A servo motor drives an S5M belt, 25 mm wide, which must move 130 mm for each turn of the shaft; torque peaks at 16 N m in both directions, and 10,000 pulleys are needed a year. Ahead of the motor's mounting face, the 22 h6 shaft runs from a shoulder at 5 to its tip at 45.5, with a 6 x 6 x 32 key centred at 26, and the belt's middle lies at 30.5. Two sheet flanges, 33.1 in the bore, guide the belt 27 apart, each held by a tongue 0.5 thick that is pressed inward to radius 16.1, and an M6 screw in the shaft's tip pulls a 28 mm washer against the free end.

130 mm at 5 mm pitch is 26 teeth, 40.4 mm over the tips. Hobbing them one pulley after another costs time. Pressed and sintered, the belt's true groove and the keyway come out of the tool. The blank has teeth all along, and both ends are then turned to a 33 mm hub, leaving 27 mm of teeth from 17 to 44.

Right beside each toothed face a groove 0.5 wide and 0.4 deep waits for the flange's tongue. Even there, about 2 mm of wall remains at the keyway's corners.

At 16 N m the key carries 16/0.011 = 1,455 N on about 26 x 2.2 mm, or 25 MPa, which sintered steel takes easily.

The bore is finished to 22.02 after sintering. The pulley rests on the shaft's shoulder and ends at 46.6, 1.1 beyond the tip, so the washer clamps the pulley and not the shaft.

The model, in CadQuery:

```python
"""Pulley. z runs from the mounting face toward the pulley's free end."""

import math
import cadquery as cq

LEAD_IN = 0.5  # chamfer at the ends of the bore and the hub
SHAFT_D = 22
SHOULDER_Z = -5  # the shaft's shoulder, on the motor's z, which runs the other way
KEY_B = 6
KEY_ROOF = 2.8
TEETH, PULLEY_D, TEETH_Z, TEETH_L = 26, 40.4, 17, 27
BELT_PITCH, BELT_GROOVE_W, BELT_GROOVE_DEPTH, BELT_FLANK_R, BELT_TIP_R, BELT_ROOT_R = 5, 3.25, 1.77, 3.3, 0.55, 0.3  # the S5M groove of ISO 13050
PULLEY_HUB_D = 33
PULLEY_NOSE = 2.6
STAKE_W = 0.5
STAKE_DEPTH = 0.4


def revolved(points):
    """An outline of (radius, z), revolved about z."""
    return cq.Workplane("XZ").polyline(points).close().revolve(360, (0, 0, 0), (0, 1, 0))


def groove(r, floor, start, end):
    """(radius, z) through a groove in a round of radius r."""
    return [(r, start), (floor, start), (floor, end), (r, end)]


def keyed_bore(d, start, end):
    """An H7 bore with its DIN 6885 keyway and a lead-in at each end."""
    r = d / 2
    bore = revolved([(0, start), (r + LEAD_IN, start), (r, start + LEAD_IN), (r, end - LEAD_IN), (r + LEAD_IN, end), (0, end)])
    keyway = (
        cq.Workplane("XY", origin=(0, 0, start))
        .box(r + KEY_ROOF, KEY_B, end - start, centered=(False, True, False))
    )
    return bore.union(keyway)


PULLEY_BORE = SHAFT_D + 0.02
PULLEY_END = TEETH_Z + TEETH_L + PULLEY_NOSE


def polar(r, angle):
    return r * math.cos(angle), r * math.sin(angle)


def pulley_teeth():
    """The teeth; each flank is an arc about a point of the belt's pitch line."""
    pitch_line, tip = TEETH * BELT_PITCH / math.pi / 2, PULLEY_D / 2
    root = tip - BELT_GROOVE_DEPTH
    centre_r = math.hypot(pitch_line, BELT_GROOVE_W / 2)
    centre_angle = math.atan2(BELT_GROOVE_W / 2, pitch_line)

    def half_gap(r):
        """Half the angle that a gap spans at radius r."""
        return math.acos((r**2 + centre_r**2 - BELT_FLANK_R**2) / (2 * r * centre_r)) - centre_angle

    middle = (tip + root) / 2
    at_tip, at_middle, at_root = half_gap(tip), half_gap(middle), half_gap(root)
    step = 2 * math.pi / TEETH

    teeth = cq.Workplane("XY", origin=(0, 0, TEETH_Z)).moveTo(*polar(tip, -at_tip))
    for i in range(TEETH):
        a = i * step
        teeth = (
            teeth
            .threePointArc(polar(middle, a - at_middle), polar(root, a - at_root))
            .threePointArc(polar(root, a), polar(root, a + at_root))
            .threePointArc(polar(middle, a + at_middle), polar(tip, a + at_tip))
            .threePointArc(polar(tip, a + step / 2), polar(tip, a + step - at_tip))
        )
    teeth = teeth.close().extrude(TEETH_L)

    for r, radius in (tip, BELT_TIP_R), (root, BELT_ROOT_R):
        teeth = (
            teeth.edges("|Z")
            .filter(lambda e: abs(math.hypot(e.Center().x, e.Center().y) - r) < 1e-4)
            .fillet(radius)
        )
    return teeth


STAKE_GROOVES = (TEETH_Z - STAKE_W, TEETH_Z), (TEETH_Z + TEETH_L, TEETH_Z + TEETH_L + STAKE_W)

hub, start = PULLEY_HUB_D / 2, -SHOULDER_Z
grooves = [p for edges in STAKE_GROOVES for p in groove(hub, hub - STAKE_DEPTH, *edges)]
pulley = (
    revolved([(0, start), (hub - LEAD_IN, start), (hub, start + LEAD_IN), *grooves, (hub, PULLEY_END - LEAD_IN), (hub - LEAD_IN, PULLEY_END), (0, PULLEY_END)])
    .union(pulley_teeth())
    .cut(keyed_bore(PULLEY_BORE, start, PULLEY_END))
)

result = pulley
```
